Each leg of a wheeled commode chair ends in an open tube, and a castor's stem is held inside it. This part lies between leg and castor. Measure from the cut end of the leg.

- Leg: aluminium tube, 25.4 mm outside, 21.4 mm bore.
- Castor: M12 stem, 55 mm long, rising from a steel hexagon 17 mm across flats. The hexagon must carry the leg.
- Above this part, on the same stem, come a 30 mm rubber sleeve and a 10 mm nut. Tightening the stem squeezes the sleeve against the bore.
- A rivet crosses the leg 58 mm up; the stem must end below it.
- Load: 560 N down when the chair stands on two wheels, and side knocks.
- Wet floors. 80,000 a year.

The hexagon is narrower than the tube's bore, so the leg cannot stand on it directly. A flange bridges the two: 28 mm across, just wider than the tube, and 4.5 mm thick. The tube's end bears on 147 mm², so 560 N gives 3.8 MPa; the hexagon's face, less the stem hole, gives about 4 MPa.

A spigot 21 mm across and 8 mm long enters the bore and centres the stem, which passes through a 12.2 mm hole. The hole is plain, because the steel nut above does the pulling and a plastic thread would strip or creep. Flange, spigot, sleeve and nut add up to 52.5 mm on the 55 mm stem, and the stem's tip ends 50.5 mm inside the leg, short of the rivet.

I mould it in nylon with 30 % glass, stiff enough to stay clamped and safe against wet aluminium. It is round with a straight pull, so the tool is simple.

The model, in CadQuery:

```python
"""Leg insert."""

import cadquery as cq

COLLAR_D, COLLAR_H = 28, 4.5
STEM_HOLE = 12.2
SPIGOT_D = 21
SPIGOT_L = 8

insert = (
    cq.Workplane("XZ")
    .polyline(
        [
            (STEM_HOLE / 2, -COLLAR_H),
            (COLLAR_D / 2 - 0.1, -COLLAR_H),
            (COLLAR_D / 2, 0),
            (SPIGOT_D / 2, 0),
            (SPIGOT_D / 2 - 0.1, SPIGOT_L),
            (STEM_HOLE / 2 + 0.12, SPIGOT_L),
        ]
    )
    .close()
    .revolve(360, (0, 0), (0, 1))
)
insert = insert.faces(">Z").edges(cq.selectors.RadiusNthSelector(-1)).chamfer(0.6)
insert = insert.faces("<Z").edges(cq.selectors.RadiusNthSelector(-1)).fillet(1.5)

result = insert
```
